Anyone in the house must be able to cut a battery module off its DC line by hand and see from the side whether it is off, by a quarter turn that takes up to 2 N m. The knob sits in a well, 22 mm deep below a cover with a 77 mm opening, on an 8 mm shaft with a flat 3 mm from its axis; the shaft ends 4.2 mm above the well's floor, has an M3 thread in its end and may stand 0.8 mm off centre. The 2 mm floor has a 15.4 mm hole round the shaft and a curved slot, 4.4 mm wide at 15 mm radius, whose ends lie 3 mm beyond the two end positions and must stop the turn. When the switch is off, the shaft's flat faces the rear of the module; the slot runs from that side clockwise to the bottom. The well gets hosed, and 40,000 knobs are needed a year.

A pointer shows the switch's state and gives the fingers a lever, so the knob is a bar on a disc, moulded in one piece from PA6-GF30. The bar is 44 mm long, and 2 N m takes about 45 N at each end. It narrows from 11 to 5 mm toward the tip, so the direction is plain. The tip points forward when off and up when on, but a direction alone doesn't say which of the two is off, and a mark on the knob would turn with it. So the well's designer is asked for a white O at the front of the floor and a white I at the top, 8 mm high and 31 mm from the shaft's axis. They lie 27 to 35 mm from the axis: the bar ends at 23.5 mm and the cover's opening at 38.5 mm, so both are in sight of anyone who looks straight in from the side. The well has neither mark yet, and without them nobody can tell off from on, so its floor must get both before the knob is made. The bar's top stays 9 mm below the cover's face, where it is not knocked.

The 42 mm disc hides hole and slot, and runs 1.2 mm above the floor. A 13 mm stem lengthens the flatted bore to 13 mm, which spreads the torque along the shaft. An M3 screw, sunk in the bar, holds the knob on.

A blade under the disc, 6 x 2 mm, stops in the slot. It takes 2 N m / 15 mm = 133 N, and 133 x 2.2 mm / 9.8 mm³ is 30 MPa. A web inside the bar backs it. The rest of the bar is cored from below to walls of about 2.2 mm, so that it does not sink.

The part in FreeCAD (millimetres):

```python
"""Knob. A pointer bar on a disc, screwed onto the isolator's flatted shaft.

z = 0 is the disc's underside, 1.2 above the well's floor, and z points out of the well.
KNOB_TOP, BEZEL_FLOOR, KNOB_X and SHAFT_END count from the module's middle.
"""

import math
import FreeCAD as App
import Part
from FreeCAD import Vector

CLEAR = {3: 3.4, 4: 4.5, 5: 5.5, 6: 6.6}  # clearance holes
DRAFT, ROOT_R = 1, 0.6  # mouldings
KNOB_TOP = 341
KNOB_D = 42
KNOB_DISC = 2.5
POINTER, POINTER_TIP = (47, 11), 5
BEZEL_FLOOR = 328
BEZEL_WALL = 2
KNOB_ROOM = 1.2  # under the disc, and round stem and stop, as the shaft may stand off centre
KNOB_X = BEZEL_FLOOR + KNOB_ROOM
STEM_D, STEM_L, STOP_R, STOP, KNOB_SEAT = 13, 10, 15, (6, 2), 2
SHAFT_D, SHAFT_FLAT, SHAFT_END = 8, 3, KNOB_X + 3


def tan(angle):
    return math.tan(math.radians(angle))


def rects(w, h, x, r=0):
    """Corners of a rectangle centred on (x, 0)."""
    return [(x + w / 2, -h / 2, r), (x + w / 2, h / 2, r), (x - w / 2, h / 2, r), (x - w / 2, -h / 2, r)]


def slots(length, width, x, z):
    """A slot along y, centred on (x, 0)."""
    r = width / 2
    h = length / 2 - r
    a, b = Vector(x + r, -h, z), Vector(x + r, h, z)
    c, d = Vector(x - r, h, z), Vector(x - r, -h, z)
    return Part.Wire([
        Part.LineSegment(a, b).toShape(),
        Part.Arc(b, Vector(x, h + r, z), c).toShape(),
        Part.LineSegment(c, d).toShape(),
        Part.Arc(d, Vector(x, -h - r, z), a).toShape(),
    ])


def profile(corners, z=0, inset=0):
    """An outline through corners (u, v) or (u, v, radius), convex and counterclockwise."""
    points = [Vector(c[0], c[1], z) for c in corners]
    bends = []
    for i, corner in enumerate(corners):
        before = (points[i] - points[i - 1]).normalize()
        after = (points[(i + 1) % len(points)] - points[i]).normalize()
        cos = before.dot(after)
        inward = Vector(-before.y - after.y, before.x + after.x, 0)
        point = points[i] + inward * (inset / (1 + cos))
        radius = corner[2] - inset if len(corner) == 3 and corner[2] else 0
        length = radius * math.sqrt((1 - cos) / (1 + cos))
        middle = point + inward * (radius / (1 + cos)) - inward * (radius / inward.Length)
        bends.append((point - before * length, middle, point + after * length, radius))
    edges = []
    for i, (start, middle, finish, radius) in enumerate(bends):
        if radius:
            edges.append(Part.Arc(start, middle, finish).toShape())
        edges.append(Part.LineSegment(finish, bends[(i + 1) % len(bends)][0]).toShape())
    return Part.Wire(edges)


def drafted(corners, height, z=0):
    """Extrudes an outline, upward or (negative) downward, narrowing by the draft angle."""
    return Part.makeLoft([profile(corners, z), profile(corners, z + height, abs(height) * tan(DRAFT))], True, True)


def round_top(solid, z, radius):
    return solid.makeFillet(radius, [e for e in solid.Edges if abs(e.CenterOfMass.z - z) < 0.001])


def hollow(corners, height, z):
    """What a core leaves free in a moulding: drafted, and rounded at its floor."""
    return round_top(drafted(corners, height, z), z + height, ROOT_R)


height, end = KNOB_TOP - KNOB_X, SHAFT_END - KNOB_X
long, wide, tip = POINTER[0] / 2, POINTER[1] / 2, POINTER_TIP / 2
nose, rise = KNOB_D / 2 - 0.5, height - KNOB_DISC
pointer = drafted([(long, -wide, 1.5), (long, wide, 1.5), (-5, wide, 20), (-nose, tip, 1.5), (-nose, -tip, 1.5), (-5, -wide, 20)], height)
pointer = round_top(pointer, height, 0.8)

# The disc, with the fillet at the pointer's root running out at the rim
disc = Part.makeCylinder(KNOB_D, KNOB_DISC).fuse(pointer).removeSplitter()
root = [e for e in disc.Edges if abs(e.CenterOfMass.z - KNOB_DISC) < 0.001 and e.Length < 2 * KNOB_D]
disc = disc.makeFillet(ROOT_R, root)
rim = KNOB_DISC + 2 * ROOT_R
disc = disc.common(Part.makeCone(KNOB_D / 2, KNOB_D / 2 - rim * tan(5), rim))
p = disc.cut(pointer).fuse(pointer).removeSplitter()

# Cored from below; stem, screw seat, and a web that carries the stop
stem = Part.makeCone(STEM_D / 2 - STEM_L * tan(DRAFT), STEM_D / 2, STEM_L, Vector(0, 0, -STEM_L))
p = p.fuse(stem).removeSplitter()
p = p.makeFillet(ROOT_R, [e for e in p.Edges if e.CenterOfMass.Length < 0.001])
p = p.cut(hollow(rects(14.8, POINTER[1] - 4.4, 14.1, 1), rise + 1, -1))
p = p.cut(hollow([(-6.7, -3.1, 1), (-6.7, 3.1, 1), (-17, 1.1, 1), (-17, -1.1, 1)], rise + 1, -1))
web = drafted(rects(STOP[1] + 0.5, POINTER[1] - 3, STOP_R), -rise, rise)
p = p.fuse(web).removeSplitter()
length, depth = STOP[0] + 2 * KNOB_ROOM * tan(DRAFT), KNOB_ROOM + BEZEL_WALL + 0.5
inset = depth * tan(DRAFT)
stop = Part.makeLoft([
    slots(length, STOP[1], STOP_R, 0),
    slots(length - 2 * inset, STOP[1] - 2 * inset, STOP_R, -depth),
], True, True)
p = p.fuse(stop).removeSplitter()

play = (end + STEM_L) * tan(DRAFT / 2)
shaft = Part.makeCone(SHAFT_D / 2 + play, SHAFT_D / 2, end + STEM_L, Vector(0, 0, -STEM_L))
flat = Part.Face(Part.makePolygon([
    Vector(SHAFT_FLAT + play, -SHAFT_D, -STEM_L),
    Vector(SHAFT_FLAT, -SHAFT_D, end),
    Vector(SHAFT_D, -SHAFT_D, end),
    Vector(SHAFT_D, -SHAFT_D, -STEM_L),
    Vector(SHAFT_FLAT + play, -SHAFT_D, -STEM_L),
])).extrude(Vector(0, 2 * SHAFT_D, 0))
p = p.cut(shaft.cut(flat))
p = p.cut(Part.makeCylinder(CLEAR[3] / 2, KNOB_SEAT, Vector(0, 0, end)))
sink = height - end - KNOB_SEAT
p = p.cut(Part.makeCone(6.2 / 2 - sink * tan(DRAFT), 6.2 / 2, sink, Vector(0, 0, end + KNOB_SEAT)))

result = p
Part.show(result)
```
